- Sits between a servo motor and a strain wave reducer in a robot's elbow. It centres one on the other and keeps the reducer's grease out of the motor.
- Datum: the motor's mounting face, towards the reducer positive, mm.
- Motor: Ø50 pilot, 3 high; four M5 screws on Ø70, put in from the motor's side; Ø17 shaft, whose shoulder stands at 16 and must reach at least 1 into the reducer.
- Shaft seal: 17 × 28 × 6.
- Reducer: Ø93 flange, Ø56 pilot, 3 high, with an O-ring 56 × 1.5 round it; eight M5 screws on Ø82, which run on into the housing.
- Housing: Ø93 bore with a flat seat at 0.
- Peak torque 107 N m between reducer and housing.
- Needed: 1,000 a year.

Two pilots, a seal and an O-ring all share one axis, so I turn the part from 6061-T6 and drill it.

The thickness adds up from what it holds: 3.2 mm for the motor's pilot, 6 for the seal, 1.6 for a lip that stops the seal, and 3.2 for the reducer's pilot. That makes 14 mm. The shaft's shoulder then stands 2 mm inside the reducer.

The reducer's recess widens to Ø60 for its first 1.2 mm. The 1.5 mm O-ring lies there and is squeezed by a fifth.

Eight plain holes let the reducer's screws clamp the adapter against the housing. Each carries 107 / (8 × 0.041) = 330 N, which friction takes easily. Four threaded holes between them hold the motor. The outside is Ø92.8, an easy fit in the housing's bore.

CAD program (FreeCAD, mm):

```python
"""J3 adapter."""

import math
import FreeCAD as App
import Part
from FreeCAD import Vector

LEAD_IN = 0.5
CLEARANCE = {3: 3.4, 4: 4.5, 5: 5.5, 6: 6.6, 8: 9, 10: 11}
MOTOR_200B = {"pilot": 50, "circle": 70, "bolt": 5}
SPIGOT = 3
CUP_20 = {"case": 93, "pilot": 56, "circle": 82, "bolts": 8, "bolt": 5}
J3_DRIVE = {"motor": MOTOR_200B, "cup": CUP_20, "thick": 14, "seal": 28, "seal_wide": 6}


def polar(r, angle):
    return r * math.cos(math.radians(angle)), r * math.sin(math.radians(angle))


def circle_of(count, diameter):
    """Evenly spaced points that straddle the axes."""
    return [polar(diameter / 2, (k + 0.5) * 360 / count) for k in range(count)]


def turned(profile):
    """Revolves (radius, z) corners about z."""
    points = [Vector(r, 0, z) for r, z in profile]
    face = Part.Face(Part.makePolygon(points + points[:1]))
    return face.revolve(Vector(0, 0, 0), Vector(0, 0, 1), 360)


def holes(points, d, depth):
    return [Part.makeCylinder(d / 2, depth, Vector(x, y, 0)) for x, y in points]


def adapter_profile(drive):
    motor, reducer = drive["motor"]["pilot"] / 2, drive["cup"]["pilot"] / 2
    case, seal = drive["cup"]["case"] / 2 - 0.1, drive["seal"] / 2
    t, step = drive["thick"], SPIGOT + 0.2
    lip = step + drive["seal_wide"]
    return [(seal - 2, lip), (seal, lip), (seal, step + LEAD_IN), (seal + LEAD_IN, step), (motor, step), (motor, LEAD_IN), (motor + LEAD_IN, 0), (case - LEAD_IN, 0), (case, LEAD_IN),
            (case, t - LEAD_IN), (case - LEAD_IN, t), (reducer + 2, t), (reducer + 2, t - 1.2), (reducer, t - 1.2), (reducer, t - step), (seal - 2, t - step)]


def adapter_holes(drive):
    motor, cup = drive["motor"], drive["cup"]
    return (holes(circle_of(cup["bolts"], cup["circle"]), CLEARANCE[cup["bolt"]], drive["thick"])
            + holes(circle_of(4, motor["circle"]), motor["bolt"], drive["thick"]))


profile = adapter_profile(J3_DRIVE)
features = adapter_holes(J3_DRIVE)

result = turned(profile).cut(features)
Part.show(result)
```
